Please design the rear cover of a servo motor's encoder housing. It must keep out hose water and 1 m of immersion.

Datum: motor axis, y up, z = 0 on the outer face of the clamped gasket, which is 0.8 thick.

- Housing outline: circle R39.7; above the axis, R42.7 within x = ±28; a platform x = ±14.5 up to y = 49.3; lugs 9.2 wide out to 43 at 0°, 180° and 270°. Corners R1.2.
- Opening: R36.6 plus a slot x = ±11.4 up to y = 44, less bosses of R4.7 round the threads. Corners R1.6.
- M3 threads, 5.5 deep in the housing: R38.4 at 0°, 180°, 270°, and at (±22.5, 30.5).

Wires inside reach z = 0. There is 10 mm of free room behind the gasket. We need 20,000 a year.

The lid must press evenly on an irregular gasket and clear the wires. Die-cast A380 gives that outline to size, with no machining, and 20,000 a year carries the die.

The lid is 6.5 mm high and follows the housing's outline, shrinking 0.3 mm toward the top for draft. It is hollow under a 2.4 mm roof, which leaves 4.1 mm over the wires. A lip reaches 2.5 mm below the gasket face with 0.25 mm of side play at its root, so the lid finds the opening before any screw goes in.

Screw seats lie at z = 4.6. An M3 × 10 then passes the gasket and engages 10 − 4.6 − 0.8 = 4.6 mm, inside the 5.5 mm thread. At the lugs the seats are open notches, because a 6.6 mm round pocket would leave only thin slivers in a 9.2 mm lug. The screw holes widen from 3.4 to 4.1 mm as core draft.

The model, in CadQuery:

```python
"""Encoder lid."""

import math
import cadquery as cq

HOUSING_END = 179.2
LID_END = 186.5
GASKET_SET = 0.8
CLEARANCE = {2: 2.2, 2.5: 2.7, 3: 3.4, 4: 4.3}
BARREL_R, HUMP_R, HUMP_HALF = 39.7, 42.7, 28
PLATFORM_HALF = 14.5
PLATFORM_TOP = 49.3
LUG_W, LUG_OUT, LUG_SCREW_R = 9.2, 43, 38.4
HUMP_SCREW = (22.5, 30.5)
ROOM_R = 36.6
ROOM_HALF = 11.4
ROOM_TOP = 44
ROOM_BOSS_R = 4.7
LID_AT = HOUSING_END + GASKET_SET
LID_H = LID_END - LID_AT
LID_TOP_T = 2.4
LID_SEAT = 4.6
LID_HEAD_D = 6.6
LID_LIP_L, LID_LIP_T, LID_LIP_PLAY, LID_ROOM_FILLET = 2.5, 2, 0.25, 0.8
LID_DRAFT = 0.3
ROOM_DRAFT = 0.55


def turned(point, angle):
    """A point of the plane, turned about the origin; a corner radius after it is kept."""
    c, s = math.cos(math.radians(angle)), math.sin(math.radians(angle))
    return (point[0] * c - point[1] * s, point[0] * s + point[1] * c, *point[2:])


def corners(x, y):
    return [(x, y), (-x, y), (-x, -y), (x, -y)]


LUG_TURNS = (0, 180, 270)
LID_SCREWS = [turned((LUG_SCREW_R, 0), turn) for turn in LUG_TURNS] + corners(*HUMP_SCREW)[:2]


def cover_sketch(z=0.0, growth=0.0, top=PLATFORM_TOP):
    """The outline of housing and lid where they meet: barrel, hump, platform and three screw lugs."""
    lugs = [
        cq.Location((0, 0, 0), (0, 0, 1), turn) * cq.Location(((LUG_OUT + growth) / 2, 0, 0))
        for turn in LUG_TURNS
    ]
    sketch = (
        cq.Sketch()
        .circle(HUMP_R + growth)
        .push([(0, top / 2)])
        .rect(2 * (HUMP_HALF + growth), top, mode="i")
        .reset()
        .circle(BARREL_R + growth)
        .push([(0, (top + growth) / 2)])
        .rect(2 * (PLATFORM_HALF + growth), top + growth)
        .push(lugs)
        .rect(LUG_OUT + growth, LUG_W + 2 * growth)
        .reset()
        .clean()
        .vertices()
        .fillet(1.2)
        .reset()
    )
    return sketch.moved(cq.Location((0, 0, z)))


def room_sketch(z=0.0, inset=0.0):
    """The opening that the lid closes."""
    # each boss circle starts at its outermost point, outside the opening
    bosses = [
        cq.Location((x, y, 0), (0, 0, 1), math.degrees(math.atan2(y, x)))
        for x, y in LID_SCREWS
    ]
    sketch = (
        cq.Sketch()
        .circle(ROOM_R - inset)
        .push([(0, (ROOM_TOP - inset) / 2)])
        .rect(2 * (ROOM_HALF - inset), ROOM_TOP - inset)
        .push(bosses)
        .circle(ROOM_BOSS_R + inset, mode="s")
        .reset()
        .clean()
        .vertices()
        .fillet(1.6)
        .reset()
    )
    return sketch.moved(cq.Location((0, 0, z)))


def lid_room():
    return (
        cq.Workplane("XY")
        .placeSketch(
            room_sketch(-LID_LIP_L, LID_LIP_T),
            room_sketch(LID_H - LID_TOP_T, LID_LIP_T + ROOM_DRAFT),
        )
        .loft(ruled=True)
        .faces(">Z")
        .edges()
        .fillet(LID_ROOM_FILLET)
    )


def make_encoder_lid():
    """z = 0 is the face on the gasket."""
    lid = (
        cq.Workplane("XY")
        .placeSketch(cover_sketch(), cover_sketch(LID_H, -LID_DRAFT))
        .loft(ruled=True)
        .faces(">Z")
        .edges()
        .fillet(0.7)
    )
    # a lip that finds the opening
    lip = (
        cq.Workplane("XY")
        .placeSketch(room_sketch(-LID_LIP_L, 2 * LID_LIP_PLAY), room_sketch(0, LID_LIP_PLAY))
        .loft(ruled=True)
    )
    lid = lid.union(lip).cut(lid_room())

    # the screw heads are sunk, at the lugs in open notches
    heads = (
        cq.Workplane("XY", origin=(0, 0, LID_SEAT))
        .pushPoints(LID_SCREWS[len(LUG_TURNS):])
        .circle(LID_HEAD_D / 2)
        .extrude(LID_H - LID_SEAT, taper=-6)
    )
    lid = lid.cut(heads)
    notch = (
        cq.Workplane("XY", origin=(LUG_SCREW_R + LID_HEAD_D / 2, 0, LID_SEAT))
        .placeSketch(
            cq.Sketch().rect(2 * LID_HEAD_D, LUG_W + 0.6).vertices().fillet(LID_HEAD_D / 2).reset()
        )
        .extrude(LID_H - LID_SEAT, taper=-6)
    )
    for turn in LUG_TURNS:
        lid = lid.cut(notch.rotate((0, 0, 0), (0, 0, 1), turn))

    for x, y in LID_SCREWS:
        hole = cq.Solid.makeCone(
            CLEARANCE[3] / 2, CLEARANCE[3] / 2 + 0.35, LID_SEAT, pnt=cq.Vector(x, y, 0)
        )
        lid = lid.cut(cq.Workplane(obj=hole))
    return lid


result = make_encoder_lid()
```
